- Fends a 1.15 t seabed vehicle off the ship's side, at the front. The crew also steady it here, by hand and with ropes.
- Datum: the bumper's foremost edge and the vehicle's centre line.
- It hangs under two frame tubes, 715 either side. Vertical M8 bolts pass through them 150 and 310 behind the front edge. A saddle under each tube, 280 × 50, gives the bumper a flat seat.
- It has to guard a width of 1.7 m; the deck space allows 2.0 m.
- Two chambers, 314 across, travel up and down through the bumper's level. Their axes are 410 behind the front edge and 338 either side.
- At each corner: a spliced loop of 14 mm rope, pulled with about 1 kN, and a grip for a gloved hand.
- It should add no weight in water.
- Sea water, sun, knocks. One a year.

Polyethylene is tough, slides along a hull and floats slightly, so it costs no buoyancy. One flat plate, 30 thick, is routed in a single job with all its holes, and turned over once to round the rims on its other face.

The chambers make it a U. The front bar is 160 deep and ends about 90 mm ahead of them. Two wings, 180 wide, run back to 380 under the tubes, where 9 mm holes take the four bolts. Outside corners have a 70 mm radius, so they glance off and don't catch; inside corners have 40 against tearing.

Each wing has two 24 mm holes for the rope, 800 from the middle. The rims of these holes and of the hand's slot have a 5 mm radius on both faces, since square ones would chafe the rope. That leaves a hole 20 of straight wall, which the 14 mm rope's 1 kN presses with 1000 / (14 × 20) = 3.6 MPa. Between the holes lies a slot of 122 × 50 for the hand, with corners of 16 mm radius. A bare hand wants about 38 and a gloved one about 50: a slot of 32 would be 18 too narrow, and a glove that jams here is tied to a swinging vehicle. The slot leaves a bar of 34 outside it to grip, and stays 26 clear of the saddle.

The bar also has four holes of 88 and two of 20.

The model, in CadQuery:

```python
"""Front bumper. X runs inward from its outer edge."""

import cadquery as cq

OUTER_Y = 715
BUMPER_W = 1700
BUMPER_T = 30
BUMPER_DEPTH = 380
BUMPER_BAR = 160
BUMPER_WING = 180
BUMPER_BOLTS, ROPE_HOLES, ROPE_Y = (150, 310), (120, 290), 800  # from the bumper's outer edge, and the last from the middle
BUMPER_HOLES = ((BUMPER_BAR / 2, 220, 88), (BUMPER_BAR / 2, 505, 88), (133, 130, 20))  # from the outer edge, from the middle, diameter
HOLD_W, HOLD_R, RIM_R = 50, 16, 5  # the hand hold takes a glove; its rims and the rope holes' are round
CLEAR = {3: 3.4, 4: 4.5, 5: 5.5, 6: 6.6, 8: 9, 10: 11, 12: 13.5}


def drill(body, spots, d):
    """Holes through the plate at the spots, and at their mirror images across the middle."""
    points = [(x, side * y) for x, y in spots for side in (-1, 1)]
    return body.faces(">Z").workplane(origin=(0, 0, 0)).pushPoints(points).hole(d)


half = BUMPER_W / 2
bay = half - BUMPER_WING
plate = (
    cq.Workplane("XY")
    .box(BUMPER_DEPTH, BUMPER_W, BUMPER_T, centered=(False, True, False))
    .edges("|Z")
    .fillet(70)
    .cut(
        cq.Workplane("XY", origin=(BUMPER_BAR, 0, 0))
        .box(BUMPER_DEPTH, 2 * bay, BUMPER_T, centered=(False, True, False))
    )
    .edges("|Z")
    .edges(cq.selectors.BoxSelector((BUMPER_BAR - 1, -bay - 1, -1), (BUMPER_DEPTH + 1, bay + 1, BUMPER_T + 1)))
    .fillet(40)
)
for x, y, d in BUMPER_HOLES:
    plate = drill(plate, [(x, y)], d)

# A bumper's bolts, and the hand hold and rope holes of its corners
plate = drill(plate, [(x, OUTER_Y) for x in BUMPER_BOLTS], CLEAR[8])
plate = drill(plate, [(x, ROPE_Y) for x in ROPE_HOLES], 24)
hold_y = ROPE_Y + HOLD_R - HOLD_W / 2
holds = (
    cq.Workplane("XY")
    .pushPoints([(sum(ROPE_HOLES) / 2, side * hold_y) for side in (-1, 1)])
    .rect(ROPE_HOLES[1] - ROPE_HOLES[0] - 48, HOLD_W)
    .extrude(BUMPER_T)
    .edges("|Z")
    .fillet(HOLD_R)
)
plate = plate.cut(holds)

# On both faces, the edges of the hand hold and the rope holes
result = (
    plate.edges()
    .filter(
        lambda e: abs(abs(e.Center().y) - hold_y) < HOLD_W / 2 + 1
        and abs(e.Center().z - BUMPER_T / 2) > 1
    )
    .fillet(RIM_R)
)
```
